- Holds the leading edge of a washable mop cloth in a floor robot's water tank. It is sewn to the cloth and slides in from the side.
- Datum for the section: the channel's front wall, and the top of the cloth.
- Channel: 276 mm long at its mouth, roof at 5.4 up, back wall at 6.3.
- A lip closes it from below, from 1.6 back, between heights 0.8 and 2.0. Under the lip there is room back to 7.5.
- The cloth's drag pulls rearward, about 3 N in all, and down when the robot is lifted.
- Water, detergent, machine wash.
- A needle must pass through it.
- 50,000 a year, and more with spare cloths.

The section is the same all along, so it is an extruded profile cut to 276 mm. PVC stands washing, bends with the cloth and can be sewn.

Three parts of the section do the work. A foot, 5.5 wide and only 0.6 thick, lies on the cloth and takes the seam; it passes under the lip with 0.2 to spare. A web 1 mm thick rises through the 1.6 slot between front wall and lip. On top a bead, 3.6 wide and 2.8 high, lies over the lip. It is more than twice as wide as the slot, so the cloth can't be pulled out downward or rearward, only sideways.

The bead has 0.3 of play to the front wall, the roof and the lip, so that it still slides when wet and a little bent. Its upper corners are bevelled and find the channel's end easily.

CAD program (build123d, mm):

```python
"""Hem cord. X runs rearward, Y up and Z along the cord. The channel's front wall is at X 42.7, and the top of the cloth at Y 1.5."""

from build123d import *

TANK_FRONT = 49
TANK_LOW = 1.5
HEM_X = 43
HEM_W = 3
HEM_NOTCH_Y = 138
HEM_FOOT = 0.6
HEM_WEB = 1
HEM_LOW = 3.8
HEM_TOP = 6.6


def outline(*points, corner=0):
    """A polygon. A third number is the radius of that corner alone."""
    with BuildSketch() as s:
        with BuildLine():
            Polyline(*(at[:2] for at in points), close=True)
        make_face()
        if corner:
            fillet(s.vertices(), corner)
        for x, y, radius in (at for at in points if len(at) == 3):
            fillet(s.vertices().sort_by_distance((x, y))[0], radius)
    return s.sketch


def prism(sketch, z0, z1, draft=0, on=Plane.XY):
    """The sketch at z0, drawn out to z1; with draft it narrows on the way."""
    with BuildPart() as p:
        solids = [extrude(f if f.normal_at().Z > 0 else -f, abs(z1 - z0), dir=(0, 0, 1), taper=draft, mode=Mode.PRIVATE) for f in sketch.faces()]
    return [on.location * Pos(0, 0, z0) * (s if z1 > z0 else s.mirror(Plane.XY)) for part in solids for s in part.solids()]


def pad(sketch, z0, z1, draft=0, on=Plane.XY):
    add(prism(sketch, z0, z1, draft, on))


def hem_corners():
    """The section of the hem's cord: a foot for the seam, a web, and the bead that lies on the floor's lip."""
    web, back, sole = HEM_X + HEM_WEB, HEM_X + HEM_W + 0.6, TANK_LOW + HEM_FOOT
    return [(HEM_X, TANK_LOW), (TANK_FRONT - 0.5, TANK_LOW), (TANK_FRONT - 0.5, sole), (web, sole), (web, HEM_LOW), (back, HEM_LOW), (back, HEM_TOP - 1.2), (back - 1.2, HEM_TOP), (HEM_X + 0.8, HEM_TOP), (HEM_X, HEM_TOP - 0.8)]


with BuildPart() as p:
    pad(outline(*hem_corners()), -HEM_NOTCH_Y, HEM_NOTCH_Y)

result = p.part
```
